Three equal servomotors stand in a row on the back of a robot's forearm, 165 mm apart. Each needs an adapter between motor and casting that also lets it shift 3 mm each way along the row, to tension a belt or set a gear mesh.

From the motor's axis: the motor has a Ø95 pilot 3 mm high, four M6 threads on Ø115 at 0°, 90°, 180° and 270° to the row, and a round body of Ø148. The casting has four M8 threads on a 120 mm square. Its opening is Ø134 at two motors; at the third the surface is flat right up to the shaft's room, so nothing may stand out of the underside.

The motor weighs 7 kg, and a belt pulls with up to 250 N. We build 300 robots a year, so 900 pieces. Coolant mist.

A square plate does it: 150 × 150 × 12 mm, milled from 6061-T6 and anodised. When two neighbours are shifted towards each other, 165 − 150 − 6 = 9 mm remain between them.

The motor is screwed on from below, before the plate goes on the casting. The M6 heads lie in counterbores 6.5 mm deep, so none stands out, and 5.5 mm of metal stays under each head. The bore of 95 mm goes right through: it centres the motor and passes the shaft.

The corner holes are slots for M8, 9 mm wide, with 3 mm of travel each way along the row. Their screws stay within reach with the motor in place: shifted fully, a 16 mm washer still clears the Ø148 body by 0.8 mm. A fitter can thus slacken four screws, set the belt and tighten again.

CAD program (FreeCAD, mm):

```python
"""Wrist motor plate."""

import FreeCAD as App
import Part
from FreeCAD import Vector
from math import cos, radians, sin

LEAD_IN = 0.5
CLEARANCE = {3: 3.4, 4: 4.5, 5: 5.5, 6: 6.6, 8: 9, 10: 11, 12: 13.5, 14: 15.5, 16: 17.5, 20: 22}
COUNTERBORE = {4: 8, 5: 10, 6: 11, 8: 15, 10: 18, 12: 20, 16: 26}
WRIST_PLATE = (150, 150, 12)
WRIST_PLATE_SCREWS = (120, 120)
WRIST_PILOT = 95
WRIST_CIRCLE = 115
MOTOR_SHIFT = 3  # each way, in the plate's slots: it tensions a belt, or sets a mesh


def polar(r, angle):
    return r * cos(radians(angle)), r * sin(radians(angle))


def bolt_circle(d, count, start):
    return [Vector(*polar(d / 2, start + 360 * k / count), 0) for k in range(count)]


def corners(size):
    return [Vector(i * size[0] / 2, j * size[1] / 2, 0) for i in (-1, 1) for j in (-1, 1)]


def slot(shift, d, height):
    """A slot along Y, its end centres `shift` each way from the origin."""
    r = d / 2
    a, b = Vector(r, -shift, 0), Vector(r, shift, 0)
    c, e = Vector(-r, shift, 0), Vector(-r, -shift, 0)
    wire = Part.Wire([
        Part.LineSegment(a, b).toShape(),
        Part.Arc(b, Vector(0, shift + r, 0), c).toShape(),
        Part.LineSegment(c, e).toShape(),
        Part.Arc(e, Vector(0, -shift - r, 0), a).toShape(),
    ])
    return Part.Face(wire).extrude(Vector(0, 0, height))


def seat(z, d, depth):
    """A bored seat with a lead-in."""
    profile = [(0, -depth), (d / 2, -depth), (d / 2, -LEAD_IN), (d / 2 + LEAD_IN, 0), (d / 2 + LEAD_IN, 0.01), (0, 0.01)]
    points = [Vector(x, 0, z + h) for x, h in profile]
    face = Part.Face(Part.makePolygon(points + points[:1]))
    return face.revolve(Vector(0, 0, 0), Vector(0, 0, 1), 360)


def drill(places, d, depth):
    """Holes bored upwards from the underside."""
    return [Part.makeCylinder(d / 2, depth + 0.5, p - Vector(0, 0, 0.5)) for p in places]


def motor_plate(size, pilot, circle, thread, screws, fixing):
    """The slotted plate that adapts a motor to its casting; the motor sits on top."""
    plate = Part.makeBox(*size, Vector(-size[0] / 2, -size[1] / 2, 0))
    uprights = [e for e in plate.Edges if e.BoundBox.ZLength > size[2] / 2]
    plate = plate.makeFillet(8, uprights)

    for p in corners(screws):
        plate = plate.cut(slot(MOTOR_SHIFT, CLEARANCE[fixing], size[2]).translated(p))
    plate = plate.cut(seat(size[2], pilot, size[2]))

    # Clearance holes, counterbored from below
    places = bolt_circle(circle, 4, 0)
    for hole in drill(places, CLEARANCE[thread], size[2]) + drill(places, COUNTERBORE[thread], thread + 0.5):
        plate = plate.cut(hole)
    return plate.removeSplitter()


result = motor_plate(WRIST_PLATE, WRIST_PILOT, WRIST_CIRCLE, 6, WRIST_PLATE_SCREWS, 8)
Part.show(result)
```
